This sleeve carries our rotary table's worm. It must swing the worm clear of its wheel (tooth depth 3.5 mm) and let owners close the mesh by 0.4 mm for wear.

Lengths run from the mesh, radii and angles from the bore's axis (0° away from the wheel, 90° up):
- Housing: 42 mm bore to a face at 117.
- Worm: 20 mm journal between thrust faces at 40 and 132. In mesh its axis is 1.72 mm nearer the wheel and 2.46 mm higher than the bore's.
- Cotter: 20 mm, at 95, pressing near -40°, hollowed to 15 mm radius.
- Limit pin: 4 mm, 9 mm proud of the face, at 26 mm radius, -45°.
- Oil: arrives at 58.
- Vernier collar: 62 mm recess, 2 mm deep, three M4 screws at 26 mm radius, 85, 170 and 255°.

Thrust is 510 N either way, in coolant. 600 a year.

The worm has to move sideways without leaving its bearing, so I bore the sleeve off centre. The two axes are hypot(1.72, 2.46) = 3 mm apart. A 95° swing draws the worm out 4.3 mm, past the tooth depth, and 10° the other way brings it 0.4 mm closer.

A slot in the flange gives the pin that 105° of travel. One end stops the worm out of mesh; an M4 set screw through the other sets the mesh.

It is turned from C45. The cotter's groove is 20 mm wide with a 30 mm neck. That leaves only 2 mm of wall on the thin side, but about 8 mm opposite, where the cotter presses in mesh. The groove also fixes the sleeve lengthwise, so the flange stands 0.1 mm off the housing.

A ring groove 4 mm wide, with a 3 mm cross hole, carries oil to the journal at any setting.

CAD program (build123d, mm):

```python
"""Eccentric sleeve."""

from math import cos, degrees, radians, sin
from build123d import *

PLAY = 0.04
EDGE = 0.5
PITCH = {4: 0.7, 5: 0.8, 6: 1, 8: 1.25, 10: 1.5, 12: 1.75, 16: 2}  # ISO coarse threads
CORE = {4: 3.3, 5: 4.2, 6: 5, 8: 6.8, 10: 8.5, 12: 10.2, 16: 14}
OILWAY_D = 3
NOSE = 117
OIL_AT = 58
WORM_JOURNAL = 20
SLEEVE_D, SLEEVE_START, SLEEVE_NECK, THROW, THROW_ANGLE, SWING, TAKE_UP = 42, 40, 30, 3, 125, 95, 10
FLANGE_D, FLANGE_END, FLANGE_R, LIMIT_ANGLE, LIMIT_D = 62, 132, 26, -45, 4
MESH_STOP_AT = 122
COLLAR_SCREWS = (85, 170, 255)
COTTER_AT = 95
COTTER_D = 20
DOWN = (Align.CENTER, Align.CENTER, Align.MAX)


def polar(r, angle, about=(0, 0)):
    return about[0] + r * cos(radians(angle)), about[1] + r * sin(radians(angle))


def facing(origin, z_dir, x_dir):
    return Location(Plane(origin, x_dir=x_dir, z_dir=z_dir))


def right(x):
    return facing((x, 0, 0), (1, 0, 0), (0, 1, 0))


BORE_AT = polar(THROW, THROW_ANGLE)
MESH_STOP = Rot(0, 0, LIMIT_ANGLE) * facing((FLANGE_R, -LIMIT_D / 2, MESH_STOP_AT), (0, -1, 0), (1, 0, 0))  # on the sleeve's line


def hole(d, depth, above=0):
    """A plain hole down from each current location."""
    with Locations((0, 0, above)):
        Cylinder(d / 2, depth + above, align=DOWN, mode=Mode.SUBTRACT)


def tapped(d, depth):
    """A blind ISO thread, drilled three pitches deeper."""
    hole(d, depth)
    hole(CORE[d], depth + 3 * PITCH[d])


def stepped(start, *steps, bore=False):
    """The outline (r, z) of steps (diameter, end[, chamfer]), with every standing edge broken."""
    way, points = -1 if bore else 1, []
    for k, (d, end, *own) in enumerate(steps):
        r, c = d / 2, own[0] if own else EDGE
        first = c and (k == 0 or way * (d - steps[k - 1][0]) > 2 * c)
        last = c and (k == len(steps) - 1 or way * (d - steps[k + 1][0]) > 2 * c)
        points += [(r - way * c, start), (r, start + c)] if first else [(r, start)]
        points += [(r, end - c), (r - way * c, end)] if last else [(r, end)]
        start = end
    return points


def section(outside, inside=None):
    """The half section between two outlines (r, z), ready to revolve."""
    inside = inside or [(0, outside[0][1]), (0, outside[-1][1])]
    return Face(Wire.make_polygon([(r, 0, z) for r, z in outside + inside[::-1]]))


def grooves(*rings):
    """Square grooves and thread reliefs: (root diameter, from, to)."""
    for d, z0, z1 in rings:
        revolve(section([(d / 2 + 15, z0), (d / 2 + 15, z1)], [(d / 2, z0), (d / 2, z1)]), mode=Mode.SUBTRACT)


SLEEVE = stepped(SLEEVE_START, (SLEEVE_D - PLAY, NOSE + 0.1), (FLANGE_D - 0.05, FLANGE_END))
SLEEVE_GROOVE = (SLEEVE_NECK, COTTER_AT - COTTER_D / 2, COTTER_AT + COTTER_D / 2)
OIL_GROOVE, OIL_HOLE = (SLEEVE_D - 2, OIL_AT - 2, OIL_AT + 2), right(SLEEVE_D / 2) * Pos(BORE_AT[1], OIL_AT)
FLANGE_SCREWS = [polar(FLANGE_R, a) for a in COLLAR_SCREWS]
LIMIT_W = LIMIT_D + 1
LIMIT_ARC = (LIMIT_ANGLE - TAKE_UP + degrees(0.5 / FLANGE_R), LIMIT_ANGLE + SWING - degrees(0.5 / FLANGE_R))

with BuildPart() as sleeve:
    revolve(section(SLEEVE))
    grooves(SLEEVE_GROOVE, OIL_GROOVE)  # the cotter stands in the first
    with Locations(OIL_HOLE):
        hole(OILWAY_D, SLEEVE_D / 2)
    with Locations((*BORE_AT, FLANGE_END)):
        hole(WORM_JOURNAL, FLANGE_END - SLEEVE_START)
    with BuildSketch(Plane.XY.offset(NOSE)):  # one end stops the worm out of mesh
        with BuildLine() as middle:
            CenterArc((0, 0), FLANGE_R, LIMIT_ARC[0], LIMIT_ARC[1] - LIMIT_ARC[0])
        SlotArc(middle.wire(), LIMIT_W)
    extrude(amount=FLANGE_END - NOSE, mode=Mode.SUBTRACT)
    with Locations(MESH_STOP):  # a screw in the other end sets the depth of mesh; backed off, it takes up backlash and wear
        hole(4, 0, above=FLANGE_R)
    with Locations(*[(*p, FLANGE_END) for p in FLANGE_SCREWS]):
        tapped(4, 9)

result = sleeve.part
```
